Two parallel beams, 570 mm apart inside, carry the sliding legs of a bin gripper. From the beam's middle, on the rail line, two size 25 profile rails lie on the inner face at ±465 mm; each is 570 mm long, 23 mm wide and held by M6 screws every 60 mm. Four frame arches stand on the beam 63.5 mm above that line. The outer face carries a cable tray at 0, ±360 and ±720 mm. On the front beam it also carries a junction box, screwed on at -262 and -58 mm, 45.5 mm above the rail line, and valves at 40 and 240 mm, 38.5 mm above it; plus is to the right, seen from outside. Both beams are drilled alike. When a leg clamps, its two carriages on each beam, 318 mm apart, push one up and one down with 6.2 kN each. The gripper hangs from a robot with little payload to spare, in a wet hall. The yearly need is 200.

The clamp bends the beam upright with 6.2 kN × 0.318 m = 2 kN m. A flat bar 127 mm high and 25.4 mm thick sees 29 MPa from that, low enough for weldable 5052 aluminium beside its seams. I cut it from plate, 1,620 mm long. The rails should not rely on screw friction, so each lies in a groove 23.1 mm wide and 3 mm deep whose sides take the 6.2 kN. The grooves run out through the beam's ends and are milled only after the frame is welded, since welding would pull them out of line. The thickness also leaves 5 mm of metal behind the 17 mm deep rail threads. Tray, box and valve threads enter 16 mm from the outer face, offset from the rail screws.

CAD program (CadQuery, mm):

```python
"""Beam. Each rail lies in a groove, whose sides take the legs' weight and the clamp's moment.

It is drawn lying on its inner face, z = 0: x runs along the beam from its middle, y upward from the rail line, z outward.
BEAM_TOP, RAIL_Z and the heights of tray, box and valves are counted from the robot's tool flange, above the beam.
"""

import cadquery as cq

BREAK = 0.4  # cut edges are broken by so much
T25 = 25.4
BEAM_TOP = -70
BEAM_H = 127
BEAM_L = 1620
RAIL_Z = BEAM_TOP - BEAM_H / 2
RAIL = (23, 22)
RAIL_L = 570
RAIL_Y = 465
RAIL_SPOTS = range(-270, 271, 60)
RAIL_GROOVE, GROOVE_L, GROOVE_DEPTH, GROOVE_CUTTER = RAIL[0] + 0.1, (BEAM_L + RAIL_L) / 2 - RAIL_Y + 2, 3, 50  # the grooves are cut in the welded frame, with a disc cutter
TRAY_SPOTS = [(y, -134) for y in (-720, -360, 0, 360, 720)]
BOX_AT = (-160, -73)
BOX_SPOTS = [(BOX_AT[0] + x, BOX_AT[1] - 15) for x in (-102, 102)]
VALVE_AT = (140, -75)
VALVE_SPOTS = [(VALVE_AT[0] + x, VALVE_AT[1] - 20) for x in (-100, 100)]
RAIL_HOLES = [(side * RAIL_Y + x, 0) for side in (-1, 1) for x in RAIL_SPOTS]
OUTER_HOLES = [(x, z - RAIL_Z) for x, z in TRAY_SPOTS + BOX_SPOTS + VALVE_SPOTS]

beam_blank = (
    cq.Workplane("XY")
    .box(BEAM_L, BEAM_H, T25, centered=(True, True, False))
    .faces("|Z")
    .edges()
    .chamfer(BREAK)
)

grooves = (
    cq.Workplane("XZ")
    .pushPoints([(side * BEAM_L / 2, GROOVE_DEPTH - GROOVE_CUTTER / 2) for side in (1, -1)])
    .slot2D(2 * GROOVE_L + GROOVE_CUTTER, GROOVE_CUTTER)
    .extrude(RAIL_GROOVE / 2, both=True)
)

rail_taps = cq.Workplane("XY", origin=(0, 0, GROOVE_DEPTH)).pushPoints(RAIL_HOLES).circle(6 / 2).extrude(17)
outer_taps = cq.Workplane("XY", origin=(0, 0, T25)).pushPoints(OUTER_HOLES).circle(6 / 2).extrude(-16)

result = beam_blank.cut(grooves).cut(rail_taps).cut(outer_taps)
```
